480 of these a year carry the ends of a robot's levelling rods, each standing out from an aluminium lug with a flat face at least 60 mm across. The lug has a reamed Ø25 hole, 13 mm deep, with an M12 thread behind it. Two 6205 bearings (25 × 52 × 15) sit side by side from 13 to 43 mm off the lug's face, and the eye around them comes within 8 mm of that face. An M12 screw with a washer clamps the stack from outside. The rod pulls or pushes with up to 7 kN, 28 mm from the lug, and swings with each cycle.

The pin is a short cantilever: 7 kN at 28 mm puts 196 N m on a soft aluminium face. A flange of Ø56 spreads that moment, and it is 6 mm thick because the eye leaves only 8 mm. A 12 mm pilot locates the pin in the reamed hole.

A Ø31 collar then lifts the bearings to 13 mm and touches only their inner rings. Ø33 would be about 2 mm too wide for that: the bearings are sealed, and a sealed 6205 takes a shoulder of about 31 mm before the shoulder reaches over the seal and can rub it. The washer at the other end needs the same diameter, so its designer is asked for Ø31. The journal ends at 42.7 mm, 0.3 mm short of the bearings, so the washer clamps the rings and not the pin.

A 13.5 mm bore lets the M12 screw pass right through into the lug. At the journal's root the bending is 7 kN × 15 mm, about 75 MPa in the hollow section. Hardened and tempered 42CrMo4 bar takes this easily under reversing load. The pin is turned, ground on the journal and blackened.

CAD program (build123d, mm):

```python
"""Rod pin."""

from build123d import *

UP = (Align.CENTER, Align.CENTER, Align.MIN)
DOWN = (Align.CENTER, Align.CENTER, Align.MAX)
CLEAR = {3: 3.4, 4: 4.5, 5: 5.5, 6: 6.6, 8: 9, 10: 11, 12: 13.5, 16: 17.5}  # ISO 273 medium


def outline(plane, points):
    """A closed sketch through points (u, v), or (u, v, radius) where the corner is round."""
    with BuildSketch(plane) as sketch:
        Polygon(*[p[:2] for p in points], align=None)
        for u, v, *radius in points:
            if radius:
                fillet(sketch.vertices().sort_by_distance((u, v, 0))[0], radius[0])
    return sketch.sketch


def spin(points, on=Plane.XY, mode=Mode.ADD):
    """Revolves the half section (r, z) about the normal of a plane."""
    revolve(outline(Plane(on.origin, x_dir=on.x_dir, z_dir=-on.y_dir), points), Axis(on.origin, on.z_dir), mode=mode)


def rods(face, spots, d, length, align=UP, mode=Mode.ADD):
    with Locations(*[face.location * Pos(*spot) for spot in spots]):
        Cylinder(d / 2, length, align=align, mode=mode)


def drill(*patterns):
    for holes in patterns:
        past = 2 * holes.through
        rods(holes.face, holes.spots, holes.d, holes.depth + past, DOWN, Mode.SUBTRACT)
        if holes.drilled > holes.depth:
            rods(holes.face, holes.spots, holes.core, holes.drilled, DOWN, Mode.SUBTRACT)


EYE_BEARING = (25, 52, 15)  # 6205-2RS
PIN_PILOT = 12
PIN_COLLAR = 13


def turned(section, *patterns):
    with BuildPart() as piece:
        spin(section)
        drill(*patterns)
    return piece.part


def eased(d, z, way):
    """The two points of a lead-in at the end of a shaft (way 1: its upper end, -1: its lower end)."""
    return [(d / 2, z - way * 1), (d / 2 - 1, z)][::way]


COLLAR_D = 31  # a wider one would rub the bearing's seal
PIN_END = PIN_COLLAR + 2 * EYE_BEARING[2] - 0.3
PIN_FLANGE = (56, 6)  # it spreads the pin's moment over the aluminium lug
PIN_SECTION = [(CLEAR[12] / 2, -PIN_PILOT), *eased(EYE_BEARING[0] - 0.03, -PIN_PILOT, -1), (EYE_BEARING[0] / 2 - 0.015, 0), (PIN_FLANGE[0] / 2, 0), *eased(*PIN_FLANGE, 1),
               (COLLAR_D / 2, PIN_FLANGE[1]), (COLLAR_D / 2, PIN_COLLAR), (EYE_BEARING[0] / 2, PIN_COLLAR), *eased(EYE_BEARING[0], PIN_END, 1), (CLEAR[12] / 2, PIN_END)]

result = turned(PIN_SECTION)
```
